- Core of a sailplane's removable tailplane: joins its skins and spar, and takes the screws that hold it on the fin.
- Datum: y forward from the elevator's hinge line on the aircraft's centre line, z from the tailplane's mid-plane.
- Skins' bonding faces: up to 4.3 mm above and below. Both skins have 9.3 mm holes at y 37 and y 77. Nose at y 91, with seam tape inside the first 8.7 mm.
- Spar tube, 6 mm, crosswise at y 49. Rear web's front face at y 3.4.
- Fin saddle, 28 mm wide: seats at z −7.5 with a 9.3 mm round pocket at y 37 and a 10 × 9.3 mm lengthwise slot at y 77. Its cradle follows the lower skin, 0.15 mm clear of it. M4 inserts 8 mm deep lie beneath; screws are M4 × 20.
- Air load 45 N up or down, or 22 N on one half, 160 mm off centre.
- Outdoors; taken off often.
- Five a year.

One-sided load is the hard case: 22 N × 160 mm = 3.5 N m of rocking. The block is therefore as wide as the saddle, 28 mm. Reacted at its edge, 14 mm out, that moment pulls about 125 N in each screw. For that the skin must bear on the cradle. Posts as long as the seats are deep would land first and hold it 0.15 mm off. Their feet, 8 mm across inside the chamfer, would then take the moment only 4 mm out, at about 440 N in each screw, until the tailplane had rocked about 0.9° and an edge landed. The posts therefore end at z −7, 0.5 mm short of the seats: the screws draw the skin down 0.15 mm onto the cradle, and the 0.35 mm left under the feet allows for scatter in printing and bonding.

Screwing through thin skins would crush them, so two 9 mm posts run right through, from 7 mm below the mid-plane to 5.6 mm above it, and take the screws' heads. The 125 N put under 3 MPa on a post's 48 mm² section; tightening puts on more. At 0.5 N m, which is enough, an M4 screw clamps with about 600 N: 13 MPa in the post and about 20 MPa under the screw's head, where PA12 yields near 45. The lower skin passes the clamping on to the cradle with the solid block behind it: on the 28 × 30 mm between the posts alone, both screws' 1200 N put under 1.5 MPa. The posts' lower ends stand about 2.2 mm below the skin and locate the tailplane in pocket and slot. Past a 12.6 mm post and the 0.35 mm under it, an M4 × 20 screw reaches about 7 mm into its insert.

Between the posts a 6.2 mm bore takes the spar, with about 1 mm of wall above and below. Behind the rear post the block narrows to a 12 mm tongue that reaches the web. Powder-printed PA12 forms posts, curved faces and cross bore together.

CAD program (CadQuery, mm):

```python
"""Tailplane block. Joins spar and skins; the screws bear on its two posts, whose lower ends locate it in the saddle.

Here y counts forward from the wing root's leading edge, so the elevator's hinge line is at y = -1285; z = 0 is the tailplane's mid-plane.
"""

import math
import cadquery as cq

PLY = 3
POST_Y = -1280
HINGE_GAP = 0.4
NOSE_SETBACK = 11  # the block's body ends so far behind the leading edge, clear of the seam's tape
TAILPLANE = [(0, -1194, -1219, 5.3), (170, -1200, -1223, 5), (328, -1214, -1232, 4.5)]  # x, leading edge, thickest point, half thickness
TAIL_REAR, TAIL_SKIN, TAIL_BOND = 2.8, 0.8, 0.18
ELEVATOR_Y = -1285
TAIL_SCREWS, TAIL_BOSS, TAIL_BOSS_Z = (-1208, -1248), 9, (-7.5, 5.6)  # z of the saddle's seats and of the posts' tops
FOOT_GAP = 0.5  # the posts end so far above the seats, so that the skin lands on the saddle's cradle first
TAIL_SPAR = (6, 4, 634)
TAIL_SPAR_Y = -1236
TAIL_BLOCK = 28
TAIL_ROOM = TAIL_SKIN + TAIL_BOND


def smooth(rows, at):
    """The other columns of rows where the first is at, on curves that never overshoot."""
    k = min(max(sum(r[0] <= at for r in rows) - 1, 0), len(rows) - 2)
    rates = [[(v - u) / (b[0] - a[0]) for u, v in zip(a[1:], b[1:])] for a, b in zip(rows, rows[1:])]
    slopes = [rates[0], *([2 * p * q / (p + q) if p * q > 0 else 0 for p, q in zip(a, b)] for a, b in zip(rates, rates[1:])), rates[-1]]
    h = rows[k + 1][0] - rows[k][0]
    t = (at - rows[k][0]) / h
    return [(1 + 2 * t) * (1 - t) ** 2 * a + t * (1 - t) ** 2 * h * p + t * t * (3 - 2 * t) * b + t * t * (t - 1) * h * q
            for a, b, p, q in zip(rows[k][1:], rows[k + 1][1:], slopes[k], slopes[k + 1])]


def steps(a, b, count):
    return [a + (b - a) * k / count for k in range(count + 1)]


def flank(lead, crest, rear, height, rear_height, inset=0.0, floor=0.0):
    """(y, height) along one side of an aerofoil from its nose to rear, inset from the surface: an elliptic nose, then a convex run."""
    def point(t):
        if t <= 1:
            a = t * math.pi / 2
            y, h = crest + (lead - crest) * math.cos(a), height * math.sin(a)
            normal = (height * math.cos(a), (lead - crest) * math.sin(a))
        else:
            v, drop = t - 1, height - rear_height
            fall, rate = v ** 1.8, 1.8 * v ** 0.8
            return crest + (rear - crest) * v, height - drop * fall - inset * math.hypot(1, drop * rate / (crest - rear))
        return y - inset * normal[0] / math.hypot(*normal), h - inset * normal[1] / math.hypot(*normal)

    first = next(t for t in steps(0, 1, 400) if point(t + 1e-4)[1] > floor)
    points = [point(t) for t in steps(first, 1, 9) + steps(1, 2, 6)[1:]]
    return [(points[0][0], floor), *points[1:]]


def tail_flank(x, inset=0.0, floor=0.0):
    lead, crest, height = smooth([(-r[0], *r[1:]) for r in TAILPLANE[:0:-1]] + TAILPLANE, x)
    return flank(lead, crest, ELEVATOR_Y + HINGE_GAP, height, TAIL_REAR, inset, floor=floor)


TAIL_WEB_Y = ELEVATOR_Y + HINGE_GAP + PLY

# the tailplane's inside, the same at both ends of the block
upper = tail_flank(TAIL_BLOCK / 2, TAIL_ROOM, floor=0.4)
lower = [(y, -z) for y, z in upper]
knots = list(range(len(upper)))
room = (
    cq.Workplane("YZ")
    .spline(upper[::-1], parameters=knots)
    .lineTo(*lower[0])
    .spline(lower[1:], parameters=knots, includeCurrent=True)
    .close()
    .extrude(TAIL_BLOCK / 2, both=True)
)

# the body's length, and the recesses beside its rear end
rear, front = TAIL_WEB_Y + 0.1, TAILPLANE[0][1] - NOSE_SETBACK
body = cq.Workplane("XY", origin=(0, (rear + front) / 2, 0)).box(100, front - rear, 20)
recess_rear, recess_front = POST_Y - 10, TAIL_SCREWS[1] - 8
recesses = (
    cq.Workplane("XY", origin=(0, (recess_rear + recess_front) / 2, 0))
    .pushPoints([(-13, 0), (13, 0)])
    .box(14, recess_front - recess_rear, 20)
)

# posts, screw holes and the spar's hole
screws = [(0, y) for y in TAIL_SCREWS]
foot = TAIL_BOSS_Z[0] + FOOT_GAP
posts = (
    cq.Workplane("XY", origin=(0, 0, foot))
    .pushPoints(screws)
    .circle(TAIL_BOSS / 2)
    .extrude(TAIL_BOSS_Z[1] - foot)
)
screw_holes = cq.Workplane("XY").pushPoints(screws).circle(4.4 / 2).extrude(10, both=True)
spar_hole = cq.Workplane("YZ", origin=(0, TAIL_SPAR_Y, 0)).circle((TAIL_SPAR[0] + 0.2) / 2).extrude(50, both=True)

result = (
    room.intersect(body)
    .cut(recesses)
    .union(posts)
    .edges("<Z")
    .chamfer(0.5)
    .cut(screw_holes)
    .cut(spar_hole)
)
```
